For a pair of rods that push and pull on opposite sides of a servo's shaft, we want a straight horn with holes for 1.2 mm wire on both sides, from 8 mm or closer to 15 mm or farther. Every servo gets one, so 200,000 a year. It goes on by hand over 25 ridges, 5.9 mm across the crests and 5.4 in the roots, 3.4 mm long, with the case 3.5 mm below the shaft's end, and a flanged 2.2 mm screw (flange 4.7 mm) holds it there. A jammed rod can load either side alone with the full 0.62 N m, and the horn has a 44 mm circle to swing in.

Since one side may carry everything, each arm is sized for the full torque. In the outermost hole, at 16.6 mm, the rod pushes with 37 N. Where the arm's edges leave the round middle, 4.4 mm out, it is about 8.9 mm wide and 2.2 thick: 37 x 12.2 / 29 = 16 MPa, low for nylon.

The arms taper from 10.2 mm at the middle to 5.4 at the tips, following the bending moment, and keep 2 mm of plastic beside the last hole. Four holes a side, 3 mm apart, start at 7.6 mm. A round middle of 12.6 mm backs the hub.

Unfilled nylon is moulded flat side down, and its give allows a socket 0.03 mm tighter than the spline.

CAD program (build123d, mm):

```python
"""Short horn, drawn hub up with its flat face on z = 0; on the servo it is turned over, hub toward the case."""

from math import atan, cos, pi, radians, sin, tan
from build123d import *

DRAFT = 0.5
SPLINE_TEETH, SPLINE_D, SPLINE_ROOT = 25, 5.9, 5.4  # 25T standard servo spline
SPLINE_GRIP = 0.03  # the socket is so much smaller across than the spline: a thumb's push
HORN_THICK, HORN_HOLE, HUB_D, HUB_EDGE, HUB_BLEND = 2.2, 1.4, 8.9, 0.6, 0.5
EJECTOR_D = 3.4
EJECTOR_DEPTH = 0.1
SOCKET_DEPTH, HUB_FLOOR, HORN_SCREW_HOLE, HORN_RECESS_D = 3.1, 1.2, 2.5, 5.4
ARM_HORN_HEIGHT, ARM_FIRST_HOLE, ARM_PITCH, ARM_HOLES = 5.1, 7.6, 3, 4
SHORT_SPAN, SHORT_TIP_R, SHORT_ROOT_WIDTH, SHORT_BOSS_D = 39, 2.7, 10.2, 12.6
ON_BASE = (Align.CENTER, Align.CENTER, Align.MIN)


def above(z):
    """A sketch plane at that height, facing up."""
    return Plane.XY.offset(z)


def below(z):
    """A sketch plane at that height, facing down."""
    return Plane(origin=(0, 0, z), x_dir=(1, 0, 0), z_dir=(0, 0, -1))


def polar(r, angle):
    return (r * cos(angle), r * sin(angle))


def boss(d, root_z, top_z, angle, edge, blend):
    """A drafted round boss with a rounded top edge, blended into the face that it stands on."""
    top_r, foot_r, sunk_z = d / 2 - (top_z - root_z) * tan(radians(angle)), d / 2 + 1.1 * blend, root_z - blend
    with BuildPart() as part:
        with BuildSketch(Plane.XZ) as section:
            Polygon((0, sunk_z), (foot_r, sunk_z), (foot_r, root_z), (d / 2, root_z), (top_r, top_z), (0, top_z), align=None)
            fillet(section.vertices().sort_by_distance((top_r, top_z))[0], edge)
            fillet(section.vertices().sort_by_distance((d / 2, root_z))[0], blend)
        revolve(axis=Axis.Z)
    return part.part


def ring_of(tooth, teeth, first_tooth=0):
    """One tooth's edges, patterned round into a face."""
    with BuildSketch() as outline:
        add(Face(Wire([edge.rotate(Axis.Z, first_tooth + 360 * k / teeth) for k in range(teeth) for edge in tooth])))
    return outline.sketch


def serration(teeth, tip_d, root_d):
    """Rounded ridges round a shaft."""
    quarter, mid_r = pi / teeth / 2, (tip_d + root_d) / 4
    with BuildLine() as tooth:
        ThreePointArc(polar(mid_r, -quarter), polar(tip_d / 2, 0), polar(mid_r, quarter))
        ThreePointArc(polar(mid_r, quarter), polar(root_d / 2, 2 * quarter), polar(mid_r, 3 * quarter))
    return ring_of(tooth.edges(), teeth)


def spline_outline(grip=0):
    """The 25T serration."""
    return serration(SPLINE_TEETH, SPLINE_D - grip, SPLINE_ROOT - grip)


def horn_hub(base_z, height):
    """The hub, standing on the arms."""
    return boss(HUB_D, base_z, height, 2 * DRAFT, HUB_EDGE, HUB_BLEND)


def ejector_rings(radius, count):
    """What the ejector sleeves take out round one hole of each arm."""
    with BuildPart() as rings, Locations(below(HORN_THICK)), PolarLocations(radius, count):
        Cylinder(EJECTOR_D / 2, EJECTOR_DEPTH, align=ON_BASE)
    return rings.part


def horn_bore(height):
    """What is taken out of a hub: spline socket with its lead-in, screw hole and recess for the screw's head."""
    with BuildPart() as bore:
        extrude(above(height - SOCKET_DEPTH) * spline_outline(SPLINE_GRIP), amount=SOCKET_DEPTH)
        with Locations(below(height)):
            Cone(SPLINE_D / 2 + 0.1, SPLINE_ROOT / 2 - 0.05, 0.4, align=ON_BASE)
        Cylinder(HORN_SCREW_HOLE / 2, height, align=ON_BASE)
        Cylinder(HORN_RECESS_D / 2, height - SOCKET_DEPTH - HUB_FLOOR, align=ON_BASE)
    return bore.part


def double_arm(span, tip_r, root_width, widest_at=0):
    """Two tapered arms along X with round tips."""
    tip_x = span / 2 - tip_r
    lean = atan((root_width / 2 - tip_r) / (tip_x - widest_at))
    heel = (tip_x + tip_r * sin(lean), tip_r * cos(lean))
    with BuildSketch() as arm:
        with BuildLine():
            Polyline(*([(0, root_width / 2)] if widest_at else []), (widest_at, root_width / 2), heel)
            ThreePointArc(heel, (span / 2, 0), (heel[0], -heel[1]))
            Polyline((heel[0], -heel[1]), (widest_at, -root_width / 2), *([(0, -root_width / 2)] if widest_at else []))
            mirror(about=Plane.YZ)
        make_face()
    return arm.sketch


with BuildPart() as horn:
    with BuildSketch():
        add(double_arm(SHORT_SPAN, SHORT_TIP_R, SHORT_ROOT_WIDTH))
        Circle(SHORT_BOSS_D / 2)
        for k in range(ARM_HOLES):
            with PolarLocations(ARM_FIRST_HOLE + k * ARM_PITCH, 2):
                Circle(HORN_HOLE / 2, mode=Mode.SUBTRACT)
    extrude(amount=HORN_THICK, dir=(0, 0, 1))
    add(ejector_rings(ARM_FIRST_HOLE + ARM_PITCH, 2), mode=Mode.SUBTRACT)
    add(horn_hub(HORN_THICK, ARM_HORN_HEIGHT))
    add(horn_bore(ARM_HORN_HEIGHT), mode=Mode.SUBTRACT)

result = horn.part
```
